Each long beam of our 2 t rail cart has two upright plates side by side; please design that plate. One design should serve all four places, 160 a year.

Datum: the deck's underside, at mid-length. The end plates' inner faces are at ±1,238 mm. The axles are at ±850. Over each axle a bearing seat, 230 long and 20 thick, is welded under the plate with its top 80 down. After welding, a face mill crosses the seat's underside from side to side and takes it to 99 down. A flat bar closes the lower edge between the axles; keep that edge within 165 down.

A 12 mm supply cable crosses 948 ahead of the middle and 43 down, in a grommet for a 24 mm hole.

At proof load one plate takes 6.1 kN at mid-span, or 7.6 kN upward at one seat if the cart rocks.

Mid-span decides the depth. 6.1 kN over 1,700 mm gives 2.6 kN m. A plate 10 thick and 148 deep (36,500 mm³) sees 71 MPa, with no help from deck or bottom bar. S235 allows 235.

At each axle the plate is cut back to 80 mm, for the seat and the face mill. The notch is 260 long, 15 mm more than the seat at each end, because the plate beside it reaches 110 down and would otherwise stand in the cutter's way. At the notch's inner end, 130 mm from the axle, 7.6 kN gives 990 N m and 93 MPa.

Beyond the axles the bending fades, so the lower edge rises from 110 to 36 mm at the ends.

It is laser-cut, since a profile like this then needs no tooling. The cable hole is repeated at the other end, so the plate is symmetrical and can't be fitted the wrong way round.

The part in FreeCAD (millimetres):

```python
"""Beam web. Deep between the wheels, notched for the bearing seats, tapered to the ends."""

import FreeCAD as App
import Part
from FreeCAD import Vector

RAIL_H = 90
TIE_H = 40
RAIL_TOP = TIE_H + RAIL_H
DECK_L = 2500
DECK_T = 6
DECK_TOP = 430
DECK_LIP = 6
UNDER = DECK_TOP - DECK_T
MID_Y = DECK_L / 2
END_T = 6
INNER_Y = DECK_LIP + END_T
INNER_L = DECK_L - 2 * INNER_Y
WHEELBASE = 1700
WEB_T = 10
WEB_H = 148
WEB_TIP, WEB_STEP, WEB_NOTCH = 36, 110, 260  # the notch lets the face mill cross the bearing seat
SEAT_T = 19
WEB_FEED_Y, WEB_FEED_Z, WEB_FEED_HOLE = 302, 381, 24
TREAD_D = 250
AXLE_Z = RAIL_TOP + TREAD_D / 2
HOUSING_H = 70
SEAT_Z = AXLE_Z + HOUSING_H


def mirrored(half):
    """An outline from its right half."""
    return [*half, *((-x, y) for x, y in reversed(half))]


end, notch, seat = INNER_L / 2, SEAT_Z + SEAT_T - UNDER, WEB_NOTCH / 2
inner, outer = WHEELBASE / 2 - seat, WHEELBASE / 2 + seat
half = [(inner - (WEB_H - WEB_STEP), -WEB_H), (inner, -WEB_STEP), (inner, notch), (outer, notch), (outer, -WEB_STEP), (end - 170, -WEB_STEP), (end - 60, -WEB_TIP), (end, -WEB_TIP), (end, 0)]
points = [Vector(x, y, 0) for x, y in mirrored(half)]
web = Part.Face(Part.makePolygon(points + points[:1])).extrude(Vector(0, 0, WEB_T))
for side in (-1, 1):
    hole = Vector(side * (MID_Y - WEB_FEED_Y), WEB_FEED_Z - UNDER, 0)
    web = web.cut(Part.makeCylinder(WEB_FEED_HOLE / 2, WEB_T, hole))

result = web
Part.show(result)
```
